Please design the body of the plug box behind a welding robot's base. Heights are from the floor, sideways sizes from the base's centre.

- The base has a flat face with a cable window 124 mm wide, from 24 to 112 mm high. M5 threads are at ±93 mm, 32 and 116 mm high. A stop hangs over the box from 134 mm up.
- Two cabinet sockets face backward at −44 and +26 mm, 70 mm high. Each needs a 35 × 66 mm opening and M4 threads on 32 × 83 mm.
- Inside go a 90 × 70 mm circuit board with holes on 80 × 60 mm, a battery with two fixings 48 mm apart, and an earth point.
- Separate lids close top and bottom with M4 screws from the sides.

Fitters pull heavy plugs here, in spatter and dust. 1,500 a year.

The lids already make top and bottom, so the body need only be a back and two sides. I cut it from one 2 mm DC01 blank and bend it four times: a U, with its edges turned outward as feet for the base's screws. It is then powder coated, with the threads and a 12 mm circle round the earth stud, on the inside, masked. Powder insulates, and without bare steel under the earth lug a fault could leave the box live.

The box is 160 mm wide, from 10 to 130 mm high, which stays under the stop. It stands 119 mm off the base. Each side then has 111 mm of flat between its bends, enough for the 90 mm board on one wall, with battery and earth studs on the other. The back stays free for the sockets.

The socket screws go into eight clinch nuts, since 2 mm of sheet is too thin for M4 threads that are loaded by plugs. Board standoffs and studs are pressed in too, so nothing inside needs a second spanner. The foot holes are 6 mm for M5, which takes up the bending tolerance.

The model, in CadQuery:

```python
"""Connector box."""

import cadquery as cq


def grid(us, vs, centre=(0, 0)):
    return [(centre[0] + u, centre[1] + v) for u in us for v in vs]


CLINCH_NUT = {3: (4.2, 6.3, 1.5), 4: (5.4, 7.9, 2)}  # hole, body, height
CLINCH_HOLE = CLINCH_NUT[4][0]
BOX_FACE, BOX_BACK, BOX_HALF, BOX_LOW, BOX_HIGH = -151, -270, 80, 10, 130
BOX_SCREWS = grid((-93, 93), (32, 116))
T, RADIUS = 2, 2  # sheet thickness, inner bend radius
BEND = T + RADIUS
BOX_EDGE = BOX_HALF + RADIUS + 19
BOX_MID = (BOX_LOW + BOX_HIGH) / 2
LID_SCREWS_X, LID_SCREW_IN = (-250, -170), 13
INLETS = [(-44, BOX_MID), (26, BOX_MID)]  # room for two hoods of 58 over their levers
BOARD_AT = (-208, BOX_MID)
BOARD_HOLES = grid((-40, 40), (-30, 30), BOARD_AT)
BATTERY_AT = (-200, BOX_MID)
EARTH_AT = (-240, 42)
BOX_STUDS = grid((-24, 24), (0,), BATTERY_AT) + [EARTH_AT]
SOCKET_NUTS = [p for at in INLETS for p in grid((-16, 16), (-41.5, 41.5), at)]  # size 10B bulkhead housing
LID_SCREWS = grid(LID_SCREWS_X, (BOX_LOW + LID_SCREW_IN, BOX_HIGH - LID_SCREW_IN))

# half of the folded sheet: back, side and outward flange
half = (
    cq.Workplane("XY", origin=(0, 0, BOX_LOW))
    .moveTo(BOX_BACK, 0)
    .lineTo(BOX_BACK, BOX_HALF - BEND)
    .tangentArcPoint((BEND, BEND))
    .lineTo(BOX_FACE - BEND, BOX_HALF)
    .tangentArcPoint((RADIUS, RADIUS))
    .lineTo(BOX_FACE - T, BOX_EDGE)
    .lineTo(BOX_FACE, BOX_EDGE)
    .lineTo(BOX_FACE, BOX_HALF + RADIUS)
    .tangentArcPoint((-BEND, -BEND))
    .lineTo(BOX_BACK + BEND, BOX_HALF - T)
    .tangentArcPoint((-RADIUS, -RADIUS))
    .lineTo(BOX_BACK + T, 0)
    .close()
    .extrude(BOX_HIGH - BOX_LOW)
)
box = half.union(half.mirror("XZ"))

# socket
back = cq.Workplane("YZ", origin=(BOX_BACK, 0, 0))
box = box.cut(back.pushPoints(INLETS).rect(35, 66).extrude(T).edges("|X").fillet(2))

# socket nuts
box = box.cut(back.pushPoints(SOCKET_NUTS).circle(CLINCH_HOLE / 2).extrude(T))

# lid screws, through both sides
box = box.cut(cq.Workplane("XZ").pushPoints(LID_SCREWS).circle(4.5 / 2).extrude(BOX_HALF, both=True))

# base screws
box = box.cut(
    cq.Workplane("YZ", origin=(BOX_FACE, 0, 0)).pushPoints(BOX_SCREWS).circle(6 / 2).extrude(-T)
)

# standoffs
box = box.cut(
    cq.Workplane("XZ", origin=(0, BOX_HALF, 0)).pushPoints(BOARD_HOLES).circle(4.2 / 2).extrude(T)
)

# battery and earth studs
box = box.cut(
    cq.Workplane("XZ", origin=(0, -BOX_HALF, 0)).pushPoints(BOX_STUDS).circle(4 / 2).extrude(-T)
)

result = box
```
